A palletizing robot's swing motor needs a pinion that drives a 114-tooth wheel of module 2 and 20° pressure angle, on a centre distance of 135 mm. Measured from the motor's flange, the wheel's teeth lie from 99 to 119 mm; the motor's pilot stands 4 mm proud; its shaft is 35 mm across and ends at 70 mm, with a 10 x 8 x 45 key and an M8 thread in its end; and a lip seal for a 50 mm track sits from 12 to 20 mm, with grease beyond it, and must go over the pinion's toothed end. The motor gives 28 N m continuously and up to 52 N m in starts, at up to 4,000 rpm, and we need 300 a year.

The centre distance fixes the teeth: 2 × 135 / 2 − 114 = 21. Their tips measure 46 mm, so they pass through the 50 mm seal, and a 20° cone on the hub's end leads the lip onto its track.

At 52 N m the teeth carry 52 / 0.021 = 2.5 kN. Over the wheel's 20 mm face that is about 190 MPa at the root, modest for case-hardened 16MnCr5. The pinion's own face runs from 98 to 122 mm and covers the wheel at both ends.

The hub is 50 mm across and starts at 7 mm, clear of the pilot. Its H7 bore ends on the shaft's end, so an M8 screw through the 9 mm hole clamps it there and sets the pinion's height. The keyway is blind, so a groove at the bore's floor gives the slotting tool its run-out. Between hub and teeth a 36 mm neck, under the tooth roots, does the same for the hob.

The blank is turned from both ends, hobbed and hardened; then bore and seal track are ground.

CAD program (FreeCAD, mm):

```python
"""J1 pinion."""

import math
import FreeCAD as App
import Part
from FreeCAD import Vector

LEAD_IN = 0.8
SEAL_CONE = (1.8, 5)  # 20 degrees, on which a lip seal rides onto its track: height, length; DIN 3760
CLEARANCE = {3: 3.4, 4: 4.5, 5: 5.5, 6: 6.6, 8: 9, 10: 11, 12: 13.5, 16: 17.5, 20: 22}  # ISO 273


def polar(radius, angle):
    return radius * math.cos(math.radians(angle)), radius * math.sin(math.radians(angle))


# The lip seal that runs on the pinion's hub
seal_bore = 50

# DIN 6885 A
key_width, key_height, key_sunk = 10, 8, 5

# The motor's flange lies on z = 0, the shaft points to +z
shaft_d, shaft_length = 35, 70
end_thread = 8

# Gear
module, teeth, start, end = 2, 21, 98, 122
radius = module * teeth / 2
tip = module * (teeth + 2)
neck = math.ceil(module * (teeth - 2.5) - 1)  # a diameter under the roots, over which the hob runs out
backlash = 0.06 * module

# Pinion
hub_start, hub_end = 7, 80
# The groove at the bore's floor, in which the keyway's slotting tool ends its stroke: diameter, from, to
run_out = (shaft_d + 2 * (key_height - key_sunk) + 1.5, shaft_length - 5, shaft_length)

PRESSURE_ANGLE = 20


def turned(points, way=1):
    """A solid turned about z from radius and height; its seam lies on +x, or on -x if way is -1."""
    points = [Vector(way * r, 0, z) for r, z in points]
    face = Part.Face(Part.makePolygon(points + points[:1]))
    return face.revolve(Vector(0, 0, 0), Vector(0, 0, 1), 360)


def tooth_gaps():
    """What the hob takes from a blank; a tooth stands on +x."""
    pressure = math.radians(PRESSURE_ANGLE)
    base, root, beyond = radius * math.cos(pressure), radius - 1.25 * module, tip / 2 + 0.1 * module

    def half_tooth(r):
        a = math.acos(min(base / r, 1))
        return math.degrees((math.pi * module / 2 - backlash / 2) / (2 * radius) + math.tan(pressure) - pressure - math.tan(a) + a)

    def at(r, side, tooth):
        return Vector(*polar(r, 360 * tooth / teeth + side * half_tooth(r)), start)

    low, edges = max(base, root), []
    for k in range(teeth):
        if low > root:
            edges.append(Part.makeLine(at(root, -1, k), at(low, -1, k)))
        edges.append(Part.Arc(at(low, -1, k), at(radius, -1, k), at(beyond, -1, k)).toShape())
        edges.append(Part.makeLine(at(beyond, -1, k), at(beyond, 1, k)))
        edges.append(Part.Arc(at(beyond, 1, k), at(radius, 1, k), at(low, 1, k)).toShape())
        if low > root:
            edges.append(Part.makeLine(at(low, 1, k), at(root, 1, k)))
        edges.append(Part.makeLine(at(root, 1, k), at(root, -1, k + 1)))

    toothed = Part.Face(Part.Wire(edges)).extrude(Vector(0, 0, end - start))
    return Part.makeCylinder(beyond + 1, end - start, Vector(0, 0, start)).cut(toothed)


def keyway_reach(bore):
    return bore / 2 + key_height - key_sunk + 0.3


# Blank, chamfered at both ends; its seam falls in a tooth gap
edge = 0.5
height, length = SEAL_CONE
blank = turned([
    (0, hub_start),
    (seal_bore / 2 - edge, hub_start),
    (seal_bore / 2, hub_start + edge),
    (seal_bore / 2, hub_end - length),
    (seal_bore / 2 - height, hub_end),
    (neck / 2, hub_end),
    (neck / 2, start),
    (tip / 2, start),
    (tip / 2, end - edge),
    (tip / 2 - edge, end),
    (0, end),
], -1)

# Bore for the shaft, H7, with a lead-in, and the hole for the end screw; its seam falls in the keyway
screw_d = CLEARANCE[end_thread]
bore = turned([
    (0, hub_start - 1),
    (shaft_d / 2 + LEAD_IN, hub_start - 1),
    (shaft_d / 2 + LEAD_IN, hub_start),
    (shaft_d / 2, hub_start + LEAD_IN),
    (shaft_d / 2, run_out[1]),
    (run_out[0] / 2, run_out[1]),
    (run_out[0] / 2, run_out[2]),
    (screw_d / 2, run_out[2]),
    (screw_d / 2, end + 1),
    (0, end + 1),
])

keyway = Part.makeBox(keyway_reach(shaft_d), key_width, run_out[1] - hub_start, Vector(0, -key_width / 2, hub_start))

gear = blank.cut(bore).cut(keyway).cut(tooth_gaps())

result = gear
Part.show(result)
```
